The body of a water pressure regulator carries its three ports and all inner pieces. Datum: centre of the foot, Z up. Ports, 1/4-18 NPT: female return at Z 0; female outlet at X −21 and male inlet at X +21, both at Z 22.5.

Fitted from the top, on the Z axis:
- seat 7.57 × 4.5 mm, tapering to 6.97 mm over its lowest 1 mm, underside at Z 15, ring of 1 mm cord on 6 mm;
- piston 8.46 mm, Z 24.6 to 34.6, rising 5.7 mm; its ring (1.5 mm cord on 6.05 mm, Z 25.8 to 27.8) may weep;
- disc and spring, 11.6 mm, above Z 34.6;
- M14 × 2 screw, 1.3 mm × 45° end chamfer, its end to stop at Z 49.4;
- lock nut, 16.8 mm face, at Z 60.

It must bear 150 bar, 12 N m of fitting torque, and 200 N down on the outlet or sideways at Z 71.6. 20,000 a year.

Three ports in one plane suit a hot forging in CW617N brass, parted through that plane. The volume pays for the dies, and only the ends, threads and bores are machined.

The neck behind the inlet thread is the weak section. At 10.5 mm outside and 5.5 mm inside, 12 N m gives 99 MPa equivalent stress, against a yield of about 140. A 19 mm hexagon round the outlet takes the spanner on the inlet's own axis.

Inside, the pocket, bore and chamber widen upwards so that everything drops in from the top. The 7.6 mm seat pocket and 8.5 mm piston bore are reamed. The seat's ring, 8 mm outside, passes the cross passage without rubbing, and cones ease both rings in. The bore ends at Z 33.5, so the piston's ring still seals at full rise.

The 12 mm spring chamber ends in a 45° shoulder that catches the screw's chamfer. A 1.5 mm weep hole at its floor drains any leak.

CAD program (CadQuery, mm):

```python
"""Body."""

import cadquery as cq
from math import cos, radians, tan

NPT_TAPER = 1 / 16
NPT_HAND_TIGHT, NPT_LENGTH = 5.79, 10  # how far a fitting goes in by hand, and with a spanner
NPT_E0, NPT_HEIGHT = 12.13, 1.05  # pitch diameter at the small end, and height of the thread
PORT_THREAD = 11.5
PORT_DRILL, PORT_DEPTH, PORT_MOUTH = 10.8, 13.6, 14.3  # flat-bottomed, with room for the thread to run out
PORT_X, PORT_Z = 21, 22.5
INLET_LENGTH, INLET_CHAMFER = 8.5, 1.2
BODY_H, BARREL_D = 60, 15.5
BOSS_D = 18  # top collar, and the swellings round the female ports
COLLAR_Z, FOOT_Z, BOSS_CONE = 48, 10.5, 60
BEAD_D, BEAD_H, BEAD_SLOPE = 20.5, 4, 0.4
HEX_AF, HEX_X = 19, 15.5
HEX_CHAMFER, HEX_CHAMFER_D = 1, 23  # the cones on both sides of the hexagon
HEX_BLEND = 0.35  # rounds the inner cone into the flats and the swelling
SWELL_X, SWELL_CONE = 10.5, 50
NECK_D = 10.5  # 115 MPa when the valve is tightened to 14 N m, its limit
ARROW, ARROW_H, ARROW_ROOT, ARROW_DRAFT = 3.4, 0.4, 1, 7
ARROW_X, ARROW_Z = 10, 9
SMALL_R, EDGE_R, CORNER_R, END_R = 0.5, 1, 1.5, 2.5
STOCK, INLET_BOSS_D = 1.5, 15.5  # the forging's four ends and its inlet before machining
CROSS_D, BREAK = 5.5, 0.2
DRILL_POINT = 140
THROAT_D = 5
POCKET_D, POCKET_Z = 7.6, 15  # reamed H7
BORE_D, BORE_TOP = 8.5, 33.5  # reamed H7; the piston's ring stays in it with the spring solid, or with the screw slack
REAM_STOCK, REAM_SHORT = 0.2, 0.5  # the foot of the pocket stays as drilled
POCKET_MOUTH, BORE_MOUTH, LEAD_IN = 8, 9.3, 60  # the cones that ease the O-rings in
CHAMBER_D = 12
STOP_Z = 49.7  # a 45 degree shoulder that stops the screw at 98 bar, 1.25 before the spring is solid
RELIEF_D, RELIEF_W = 14.2, 2  # the thread runs out in a groove above that shoulder
WEEP_D, WEEP_DEPTH, WEEP_UP = 1.5, 2.2, 0.5  # at the back, over the chamber's floor: it vents and drains the chamber
SCREW_D = 14
SEAT_H = 4.5


def rise(d0, d1, angle):
    """Length of a cone of that included angle between two diameters."""
    return (d1 - d0) / 2 / tan(radians(angle / 2))


def inlet_d(back):
    """Major diameter of the male taper thread, so far behind its end."""
    return NPT_E0 + NPT_HEIGHT + back * NPT_TAPER


def port_d(depth):
    """Major diameter of the female taper thread, so far behind its mouth."""
    return inlet_d(NPT_HAND_TIGHT - depth)


SEAT_TOP = POCKET_Z + SEAT_H
BORE_Z = SEAT_TOP + rise(POCKET_MOUTH, BORE_D, DRILL_POINT)
CHAMBER_Z = BORE_TOP + rise(BORE_D, BORE_MOUTH, LEAD_IN)
WEEP_Z = CHAMBER_Z + WEEP_UP
RELIEF_Z = STOP_Z + rise(CHAMBER_D, RELIEF_D, 90)
THREAD_Z = RELIEF_Z + RELIEF_W
PORT_PLANE = cq.Plane(origin=(0, 0, PORT_Z), xDir=(1, 0, 0), normal=(0, -1, 0))
PORT_AXIS = (0, 0, 0), (1, 0, 0)  # in PORT_PLANE


def outline(*corners):
    """A half section through (u, v) corners; a third number rounds that corner."""
    section = cq.Sketch().polygon([c[:2] for c in corners + corners[:1]])
    for u, v, radius in (c for c in corners if len(c) == 3):
        section = section.vertices(cq.selectors.NearestToPointSelector((u, v, 0))).fillet(radius).reset()
    return section


def make_forging():
    """The body before machining; its dies part in the plane of the ports. CW617N."""
    boss, barrel, bead, neck = BOSS_D / 2, BARREL_D / 2, BEAD_D / 2, NECK_D / 2
    top, end, shoulder = BODY_H + STOCK, PORT_X + STOCK, PORT_X - INLET_LENGTH
    step, corner = rise(BARREL_D, BOSS_D, BOSS_CONE), HEX_CHAMFER_D / 2
    hexagon_cones = (
        cq.Workplane(PORT_PLANE)
        .placeSketch(outline((-end, 0), (EDGE_R - HEX_X, 0), (EDGE_R - HEX_X, boss), (-HEX_X, boss, HEX_BLEND),
                             (-HEX_X - HEX_CHAMFER, corner), (-PORT_X + HEX_CHAMFER, corner), (-end, barrel)))
        .revolve(360, *PORT_AXIS)
    )
    hexagon = (
        cq.Workplane(cq.Plane(origin=(0, 0, PORT_Z), xDir=(0, 0, 1), normal=(-1, 0, 0)))
        .polygon(6, HEX_AF / cos(radians(30)))
        .extrude(end)
        .edges("|X").fillet(CORNER_R)
        .intersect(hexagon_cones)
    )
    hexagon = hexagon.faces("%CONE").faces(">X").edges("not (%CIRCLE or %LINE)").fillet(HEX_BLEND)

    # bead, foot, barrel and collar
    upright = (
        cq.Workplane("XZ")
        .placeSketch(outline((0, -STOCK), (bead, -STOCK, END_R), (bead, BEAD_H - BEAD_SLOPE, EDGE_R), (boss, BEAD_H, SMALL_R),
                             (boss, FOOT_Z, END_R), (barrel, FOOT_Z + step, END_R), (barrel, COLLAR_Z - step, END_R),
                             (boss, COLLAR_Z, END_R), (boss, top, END_R), (0, top)))
        .revolve(360, (0, 0, 0), (0, 1, 0))
    )
    # discharge swelling, inlet neck and inlet boss
    branches = (
        cq.Workplane(PORT_PLANE)
        .placeSketch(outline((-HEX_X, 0), (-HEX_X, boss), (-SWELL_X, boss, END_R),
                             (-SWELL_X + rise(NECK_D, BOSS_D, SWELL_CONE), neck),
                             (shoulder - SMALL_R, neck, EDGE_R), (shoulder + EDGE_R, INLET_BOSS_D / 2, EDGE_R),
                             (end, INLET_BOSS_D / 2, CORNER_R), (end, 0)))
        .revolve(360, *PORT_AXIS)
    )
    # raised flow arrows
    arrows = (
        cq.Workplane("XZ").workplane(offset=boss - ARROW_ROOT)
        .polyline([(-ARROW / 2, ARROW_Z), (0, ARROW_Z - ARROW), (ARROW / 2, ARROW_Z)]).close()
        .polyline([(-ARROW_X, PORT_Z + ARROW / 2), (-ARROW_X - ARROW, PORT_Z), (-ARROW_X, PORT_Z - ARROW / 2)]).close()
        .extrude(ARROW_ROOT + ARROW_H, taper=ARROW_DRAFT)
    )
    return (
        upright.union(branches)
        .edges("%BSPLINE").fillet(EDGE_R)  # where the branches meet the barrel
        .union(hexagon)
        .union(arrows)
    )


mouth = rise(port_d(0), PORT_MOUTH, 90)
port = [(0, 0), (PORT_MOUTH / 2, 0), (port_d(mouth) / 2, mouth), (port_d(PORT_THREAD) / 2, PORT_THREAD),  # (radius, depth)
        (PORT_DRILL / 2, PORT_THREAD), (PORT_DRILL / 2, PORT_DEPTH), (0, PORT_DEPTH)]
forging = make_forging()

# inlet, 1/4 NPT male
inlet = (
    cq.Workplane(PORT_PLANE)
    .polyline([(PORT_X - NPT_LENGTH, inlet_d(NPT_LENGTH) / 2), (PORT_X - INLET_CHAMFER, inlet_d(INLET_CHAMFER) / 2),
               (PORT_X, inlet_d(INLET_CHAMFER) / 2 - INLET_CHAMFER), (PORT_X, BOSS_D / 2), (PORT_X - NPT_LENGTH, BOSS_D / 2)])
    .close()
    .revolve(360, *PORT_AXIS)
)
# discharge, 1/4 NPT female
discharge = (
    cq.Workplane(PORT_PLANE)
    .polyline([(depth - PORT_X, radius) for radius, depth in port]).close()
    .revolve(360, *PORT_AXIS)
)
# bypass, 1/4 NPT female
bypass = cq.Workplane("XZ").polyline(port).close().revolve(360, (0, 0, 0), (0, 1, 0))

# throat, seat pocket, piston bore, spring chamber, stop, relief and M14 thread
foot = (POCKET_D - REAM_STOCK) / 2
bore = (
    cq.Workplane("XZ")
    .polyline([(0, PORT_DEPTH), (THROAT_D / 2, PORT_DEPTH), (THROAT_D / 2, POCKET_Z), (foot, POCKET_Z),
               (foot, POCKET_Z + REAM_SHORT), (POCKET_D / 2, POCKET_Z + REAM_SHORT),
               (POCKET_D / 2, SEAT_TOP - rise(POCKET_D, POCKET_MOUTH, LEAD_IN)), (POCKET_MOUTH / 2, SEAT_TOP),
               (BORE_D / 2, BORE_Z), (BORE_D / 2, BORE_TOP), (BORE_MOUTH / 2, CHAMBER_Z), (CHAMBER_D / 2, CHAMBER_Z),
               (CHAMBER_D / 2, STOP_Z), (RELIEF_D / 2, RELIEF_Z), (RELIEF_D / 2, THREAD_Z), (SCREW_D / 2, THREAD_Z),
               (SCREW_D / 2, BODY_H), (0, BODY_H)])
    .close()
    .revolve(360, (0, 0, 0), (0, 1, 0))
)

body = (
    forging
    .intersect(cq.Workplane("XY").box(2 * PORT_X, 2 * BEAD_D, BODY_H, centered=(True, True, False)))  # the four faced ends
    .cut(inlet)
    .cut(discharge)
    .cut(bypass)
    .copyWorkplane(cq.Workplane("YZ", origin=(PORT_X, 0, PORT_Z)))  # cross passage
    .cskHole(CROSS_D, CROSS_D + 2 * BREAK, 90, 2 * PORT_X)
    .cut(bore)
    .copyWorkplane(cq.Workplane("ZX", origin=(0, BARREL_D / 2, WEEP_Z)))  # weep hole
    .hole(WEEP_D, WEEP_DEPTH)
)

result = body
```
